On a street sweeper's right side, a brush arm swings about an upright pin. This part holds the pin and joins it to the lifting carrier.

Datum: the pin's axis at the middle of the arm's boss; x forward, y inboard, z up.
- Pin 20 mm. The boss with its bush flanges is 83 mm high and needs 0.3 mm of play at each end.
- The arm is 50 mm wide and ends 28 mm behind the pin. It swings outboard from 19 to 85 degrees.
- The carrier's front face is at x = -50, from y = 54 to 126, and from z = -28 up.
- The arm's return spring hooks on at (75, 75, 46) and pulls up to 720 N.
- A rocker's pin, head 16 mm, is fitted from below at (-15, 58).
- The arm's end stop needs backing from y = -38 to -68.
- Arm and brush: 12 kg, 300 mm ahead; threefold in bumps.
- Outdoors; 100 a year.

One bent sheet can make both cheeks and the back, so the only weld between pin and carrier is the one on the carrier itself. I cut it from 8 mm S355 and bend it to a U with 15 mm inside radius. The gap of 83.6 mm suits the boss and its play, but bending alone doesn't hold it: one degree moves a cheek by 0.7 mm at the pin. The welds that join the carrier and the stop to the back pull on the cheeks too. So the cheeks are set to an 83.6 mm gauge block after the last of these welds, and the pin's two holes, cut small in the flat sheet, are then reamed in line to 20 mm. The back's inner face is 42 mm behind the pin; the arm's rear corners sweep a radius of 37.5 mm and clear it.

In a bump 12 kg on 300 mm gives 106 N m. The cheeks are 91.6 mm apart between their middles, so each takes 1.2 kN, only 7 MPa on the pin's hole.

The back is 195 mm wide: inboard it covers the carrier, and outboard it runs on to 70 mm to carry the stop. The upper cheek grows a finger with a 10 mm hole for the spring, which puts the spring's pull in the plane of the plate. The lower cheek has an 18 mm hole through which the rocker's pin goes in. Its edge is only 3 mm from the bend, which would pull it out of round, so it is drilled after bending.

The model, in CadQuery:

```python
"""Swing fork right."""

import cadquery as cq

BUSH = {25: (28, 19.5, 35, 1.5), 20: (23, 15, 30, 1.5), 16: (18, 11, 24, 1)}
END_PLAY = 0.3
BOSS_L = 80
FORK_T, FORK_R, FORK_BACK = 8, 15, 50
FORK_H = BOSS_L + 2 * (BUSH[20][3] + END_PLAY + FORK_T)
LINK_Y = 85
LINK_BOSS_L = 60
CHANNEL_T = 4
CHANNEL_W = LINK_BOSS_L + 2 * (BUSH[16][3] + 0.5 + CHANNEL_T)
SWING_Y = 175
ROCKER_AT = (-15, -58)
ROCKER_ACCESS_D = 18
FINGER = (75, -75)
FINGER_HOLE = 10


def outline(corners, height):
    """A block standing on XY through (x, y) or (x, y, corner radius)."""
    body = cq.Workplane("XY").polyline([c[:2] for c in corners]).close().extrude(height)
    for x, y, r in [c for c in corners if len(c) > 2]:
        body = body.edges(cq.selectors.NearestToPointSelector((x, y, height / 2))).fillet(r)
    return body


FINGER_TIP = 13


def fork_channel(reach, width):
    """A fork round a pivot boss at x = 0, its back toward -x."""
    length = reach + FORK_BACK
    middle = (reach - FORK_BACK) / 2
    outside = (
        cq.Workplane("XY")
        .box(length, width, FORK_H)
        .translate((middle, 0, 0))
        .edges("|Y and <X")
        .fillet(FORK_R + FORK_T)
    )
    inside = (
        cq.Workplane("XY")
        .box(length, width + 2, FORK_H - 2 * FORK_T)
        .translate((middle + FORK_T, 0, 0))
        .edges("|Y and <X")
        .fillet(FORK_R)
    )
    return outside.cut(inside)


def make_swing_fork_left():
    """Its upper cheek has a finger for the arm's spring, and its back runs on outboard to carry the stop."""
    inboard, (x, y) = LINK_Y - CHANNEL_W / 2 - SWING_Y, FINGER
    root, eye = [(-60, inboard), (5, inboard, 10)], [(26, -20, 24), (26, 30, 24), (-20, 30, 8), (-20, 70, 6), (-60, 70)]
    finger = [(x + FINGER_TIP, y - FINGER_TIP, FINGER_TIP), (x + FINGER_TIP, y + FINGER_TIP - 2, FINGER_TIP), (26, y + 25, 12)]
    return (
        outline(root + finger + eye[1:], FORK_H)
        .union(outline(root + [(5, -50, 30)] + eye, -FORK_H))
        .intersect(fork_channel(100, 300))
        .cut(cq.Workplane("XY").circle(20 / 2).extrude(FORK_H, both=True))
        .cut(cq.Workplane("XY").moveTo(x, y).circle(FINGER_HOLE / 2).extrude(FORK_H))
        # the rocker's pin goes in here
        .cut(cq.Workplane("XY").moveTo(*ROCKER_AT).circle(ROCKER_ACCESS_D / 2).extrude(-FORK_H))
    )


result = make_swing_fork_left().mirror("XZ")
```
